The back edge of a chair's removable seat needs a ledge, because the rail behind it stands too far back and too high to carry it.

- The rail's front face is flat, 76 mm tall and 308 mm long between two posts. It takes three 4 x 40 mm wood screws at mid-height, at the centre and 125 mm to each side, in pilots 18.5 mm deep.
- The ledge's top must lie 12 mm above the rail's mid-height.
- The seat board's back edge lies 11.5 mm in front of the rail.
- Two corner blocks, 24 mm thick and level with the ledge's top, press on its front face. Each drives in a 4 mm screw, 100.7 mm from the centre and at mid-height of the block, reaching 18 mm deep. The blocks partly cover the outer rail screws.
- Load: 650 N down.
- Indoors; 300 a year.

A plain bar does this job. I saw it from cherry strip, 308 mm long, 24 mm tall and 22 mm thick. The height matches the blocks and puts the rail screws and block screws on one centre line.

At 22 mm thick it reaches 10.5 mm under the seat board. The 40 mm screws then go 18 mm into the rail, which suits the pilots.

It is glued as well as screwed, long grain to long grain, over 308 x 24 = 7,400 mm². Under 650 N the glue sees less than 0.1 MPa in shear, so the screws mainly hold the bar while the glue sets.

The three screw holes are 4.5 mm wide and countersunk, because a proud head at either side would hold a corner block off the face. Two 2.8 mm pilots for the block screws run right through, which is simpler to drill than a set depth and is hidden by the rail.

The model, in FreeCAD:

```python
"""Cleat."""

import math
import FreeCAD as App
import Part
from FreeCAD import Vector

WIDTH = 432
BACK_WIDTH = 372
LEG_W, LEG_D = 32, 34  # the posts are as wide as the legs
POST_Y = 352
RAIL_T = 22
REAR_RAIL_BACK = 3
CLEAT_SCREW_PITCH = 125  # a cleat on the rear rail carries the seat's back edge
BLOCK_T = 24
BLOCK_SCREW_AT = 60
BLOCK_GRIP = 22
SCREW_HEAD = 8
CLEAR_D = 4.5
PILOT_D = 2.8
LEG_X, POST_X = (WIDTH - LEG_W) / 2, (BACK_WIDTH - LEG_W) / 2
REAR_L = BACK_WIDTH - 2 * LEG_W
SPLAY = math.degrees(math.atan2(LEG_X - POST_X, POST_Y - LEG_D))
CLEAT_T = BLOCK_GRIP
CLEAT_Y = POST_Y + REAR_RAIL_BACK - CLEAT_T  # its front
HANDS = LEFT, RIGHT = -1, 1


def block_x():
    """The inner corner of the cleat and a side rail."""
    return LEG_X - (CLEAT_Y - LEG_D) * math.tan(math.radians(SPLAY)) - RAIL_T / 2 / math.cos(math.radians(SPLAY))


def cross_pilots():
    """On the front of the cleat: where the screws of the corner blocks enter."""
    return [(hand * (block_x() - BLOCK_SCREW_AT), 0) for hand in HANDS]


def cross_screws():
    """On the front of the cleat or the rear rail: the screws that join them."""
    return [(k * CLEAT_SCREW_PITCH, 0) for k in (-1, 0, 1)]


cleat = Part.makeBox(REAR_L, CLEAT_T, BLOCK_T, Vector(-REAR_L / 2, -CLEAT_T / 2, -BLOCK_T / 2))
inward = Vector(0, 1, 0)

for x, z in cross_screws():
    front = Vector(x, -CLEAT_T / 2, z)
    cleat = cleat.cut(Part.makeCylinder(CLEAR_D / 2, CLEAT_T, front, inward))
    # 90 degree countersink
    cleat = cleat.cut(Part.makeCone(SCREW_HEAD / 2, 0, SCREW_HEAD / 2, front, inward))

for x, z in cross_pilots():
    front = Vector(x, -CLEAT_T / 2, z)
    cleat = cleat.cut(Part.makeCylinder(PILOT_D / 2, CLEAT_T, front, inward))

result = cleat
Part.show(result)
```
